One bracket on a mower's right frame rail has to hold a lift shaft's bearing below the rail and a console shelf above it. 200 a year, outdoors.

Datum: the rail's axis (42.4 mm tube along x), above the shaft. Behind x = -29 the rail bends down and inboard, on a radius of 85 mm.
- Bearing block: top face 55 mm below the datum, 64 × 30 mm, centred 2 mm inboard. Two M8 screws from beneath at x = ±22; no room for loose nuts.
- A cross beam runs inboard from the rail, x = -1 to +59, underside 20 mm below the datum.
- Shelf: underside 57 mm above; inner edge 10 mm outboard, x = -141 to -1.
- A 38 mm hoop tube leaves the rail outward at x = +25, rising 28°.
- A camera guard begins at x = +50.
- Loads: 1.3 kN fore and aft and 0.5 kN down at the bearing; 270 N down on the shelf, 130 mm outboard.

The bearing hangs below two members that can share its load, so I make a channel. Its floor takes the block, its outer web meets the rail's outer side toward the rear, and its inner flange rises to the cross beam. Both are welded, and the fore-and-aft pull runs along the plates.

The shelf needs a post past the rail. The outer web carries on upward as a plate 98 mm wide, up to the shelf's underside. It ends at x = +2, just behind the hoop's foot; ahead of that the web stays 26 mm below the rail's axis, so the hoop passes over it.

The shelf load bends this post: 270 N × 107 mm = 29 Nm on 98 × 4² / 6 = 261 mm³, or 111 MPa. That suits 4 mm of S235 where the whole width bears.

At the rail it doesn't. The rail bends away behind x = -29, so only 31 mm of the post lies against it: 31 × 4² / 6 = 83 mm³, or 350 MPa, and S235 yields at 235. So a 4 mm gusset stands across the rail at x = -25, welded to the post's inner face and the rail's top, 21 mm deep and as high as the shelf's underside. The shelf load acts 119 mm from the gusset's middle, which makes 32 Nm. The gusset alone has 4 × 21² / 6 = 294 mm³, so it takes this at 109 MPa. Its foot begins 12 mm above the rail's axis, clear of the weld between post and rail.

The sheet is laser-cut and bent; the post lies in the web's plane, so it is cut in one with it. The gusset is a plate of its own: the bracket comes up to the rail from below, and the gusset is welded on after that. Two 11 mm holes in the floor take M8 rivet nuts, since there is no room for loose ones.

The part in FreeCAD (millimetres):

```python
"""Rear bracket right, drawn in the mower's axes: x forward, y left, z up. The brief's datum, on the rail's axis above the shaft, is at (431, -340, 474)."""

import FreeCAD as App
import Part
from FreeCAD import Vector

RIVET_NUT = {4: (6, 10), 5: (7, 11), 6: (9, 13), 8: (11, 16)}  # blind rivet nuts with a flush head: hole and length
NUT_HOLE = {d: hole for d, (hole, _) in RIVET_NUT.items()}
RAIL_D = 42.4
RAIL_Y = 340
RAIL_Z = 474
FLOOR_BEAM = (60, 40)
BRACKET_T = 4
SHELF_Z = 535
SHAFT_X = (431, 897)
SHAFT_Z = 397
BLOCK_Y = 338
BLOCK_SIZE = (64, 30, 22)
BLOCK_BOLTS = 44
GUSSET_X, GUSSET_FOOT = 406, 12  # where the rail is still straight; the foot's height above the rail's axis clears the post's weld


def prism(points, direction):
    return Part.Face(Part.makePolygon(points + points[:1])).extrude(direction)


def folded(points, t, start, end):
    """A sheet along x, bent up at both sides of its floor, with inside radius t; points (y, z) run round its outside."""
    (left, left_top), (_, bottom), (right, _), (_, right_top) = points
    section = points + [(right - t, right_top), (right - t, bottom + t), (left + t, bottom + t), (left + t, left_top)]
    sheet = prism([Vector(start, y, z) for y, z in section], Vector(end - start, 0, 0))
    for z, radius in ((bottom + t, t), (bottom, 2 * t)):
        bends = [e for e in sheet.Edges if abs(e.CenterOfMass.z - z) < 1e-3 and e.BoundBox.XLength > (end - start) / 2]
        sheet = sheet.makeFillet(radius, bends)
    return sheet


BRACKET_Z = SHAFT_Z + BLOCK_SIZE[2]
BLOCK_SCREWS = [Vector(SHAFT_X[0] + u * BLOCK_BOLTS / 2, -BLOCK_Y, SHAFT_Z - BLOCK_SIZE[2]) for u in (-1, 1)]


def make_rear_bracket_right():
    """Carries the rear lift shaft between rail and floor beam, and rises to the console shelf."""
    web = -RAIL_Y - RAIL_D / 2 - BRACKET_T / 2
    outside, inner = web - BRACKET_T / 2, -294 + BRACKET_T / 2
    channel = folded([(outside, 448), (outside, BRACKET_Z), (inner, BRACKET_Z), (inner, RAIL_Z - FLOOR_BEAM[1] / 2)], BRACKET_T, 392, 478)

    corners = [(392, 430), (433, 430), (433, SHELF_Z - BRACKET_T), (335, SHELF_Z - BRACKET_T), (335, 462), (378, 436), (392, 436)]
    post = prism([Vector(x, outside, z) for x, z in corners], Vector(0, BRACKET_T, 0))
    rounded = [Vector(335, web, 462), Vector(378, web, 436)]
    post = post.makeFillet(8, [e for e in post.Edges if any((e.CenterOfMass - p).Length < 1e-3 for p in rounded)])

    # The gusset between post and rail, welded on once the bracket is in place
    low, top = RAIL_Z + GUSSET_FOOT, SHELF_Z - BRACKET_T
    gusset = Part.makeBox(BRACKET_T, -RAIL_Y - web, top - low, Vector(GUSSET_X - BRACKET_T / 2, web, low))
    gusset = gusset.cut(Part.makeCylinder(RAIL_D / 2, 2 * BRACKET_T, Vector(GUSSET_X - BRACKET_T, -RAIL_Y, RAIL_Z), Vector(1, 0, 0)))

    bracket = channel.multiFuse([post, gusset]).removeSplitter()
    return bracket.cut([Part.makeCylinder(NUT_HOLE[8] / 2, 60, place) for place in BLOCK_SCREWS])


result = make_rear_bracket_right()
Part.show(result)
```
